- Joins the negative leads of six solar strings to one output link: 10.5 A each, 63 A together.
- The leads have 3.2 mm ferrules and 6 mm insulation. All six come from below. The link, with a 6.2 mm core, comes from above.
- Every clamping screw must be reached from the front, with all wires in place.
- It lies in an insulating case 14.6 mm wide and 72 mm high inside. Measured from the mounting rail's face, it may fill the depth from 10 to 46 mm.
- Dry, warm air, up to about 65 °C. Joints must stay good for years without retightening.
- Quantity: 20,000 a year.

Six insulated leads side by side take 37 mm, and the case has 14.6. So they go in three pairs, one pair behind another, and the bar is stepped at the back to meet them.

The stock is 12.7 x 25.4 mm brass, sawn 47.5 mm long. C360 cuts and taps cleanly, and tin keeps the contacts sound. Each step is 10 mm long and 7.5 mm deeper than the last, so a 6 mm lead passes behind the step in front of it. The two leads of a pair sit 6.2 mm apart.

Each 3.5 mm bore is 9 mm deep, with an M4 screw across it from the front. For the deeper pairs the thread starts only 6 mm above the wire's axis, under a 4.2 mm clearance hole. The link has a 7 mm bore and two M6 screws.

The third pair's screw holes leave about 130 mm² of brass. Even the full 63 A is 0.5 A/mm² there.

CAD program (CadQuery, mm):

```python
"""Negative bar: x up, y forward from the mounting rail's face, z across the case."""

import cadquery as cq

IN = 25.4
BAR_W, BAR_H, BAR_TOP, BAR_END = IN / 2, IN, 42, 29
BAR_BACK = BAR_TOP - BAR_H
STEPS = [(-18.5 + 10 * i, 36.3 - 7.5 * i) for i in range(3)]  # riser and height of each pair of ways: deeper pairs pass behind the nearer screws
WAYS, WAY_SCREW, MAIN_SCREWS = (-3.1, 3.1), 4.5, (24, 15.5)
WAY_D = 3.5
WAY_DEEP = 9
WAY_FLOOR = 4.3
WAY_THREAD = 6
WAY_CLEAR, WAY_TAPPED, WAY_DRILLED = 4.2, 1.3, 3.5  # the screws' bore, and how far tap and drill pass the way's axis
MAIN_AT, MAIN_D, MAIN_DEEP = 29, 7, 17.5

# stepped behind, so that all eight screws lie open in its front
(x0, y0), (x1, y1), (x2, _) = STEPS
bar = (
    cq.Workplane("XY")
    .polyline([
        (x0, BAR_TOP),
        (x0, y0 - WAY_FLOOR),
        (x1, y0 - WAY_FLOOR),
        (x1, y1 - WAY_FLOOR),
        (x2, y1 - WAY_FLOOR),
        (x2, BAR_BACK),
        (BAR_END, BAR_BACK),
        (BAR_END, BAR_TOP),
    ])
    .close()
    .extrude(BAR_W / 2, both=True)
)

way_screw = (
    cq.Workplane("XY")
    .polyline([
        (0, -WAY_DRILLED),
        (1.65, 1 - WAY_DRILLED),
        (1.65, -WAY_TAPPED),
        (2, -WAY_TAPPED),
        (2, WAY_THREAD),
        (WAY_CLEAR / 2, WAY_THREAD),
        (WAY_CLEAR / 2, BAR_H),
        (0, BAR_H),
    ])
    .close()
    .revolve(360, (0, 0, 0), (0, 1, 0))
)

for riser, height in STEPS:
    ways = (
        cq.Workplane("YZ", origin=(riser, 0, 0))
        .pushPoints([(height, z) for z in WAYS])
        .circle(WAY_D / 2)
        .extrude(WAY_DEEP)
    )
    bar = bar.cut(ways)
    for z in WAYS:
        bar = bar.cut(way_screw.translate((riser + WAY_SCREW, height, z)))

main = cq.Workplane("YZ", origin=(BAR_END, MAIN_AT, 0)).circle(MAIN_D / 2).extrude(-MAIN_DEEP)
main_screws = (
    cq.Workplane("XZ", origin=(0, BAR_TOP, 0))
    .pushPoints([(x, 0) for x in MAIN_SCREWS])
    .circle(3)
    .extrude(BAR_TOP - MAIN_AT)
)

result = bar.cut(main).cut(main_screws)
```
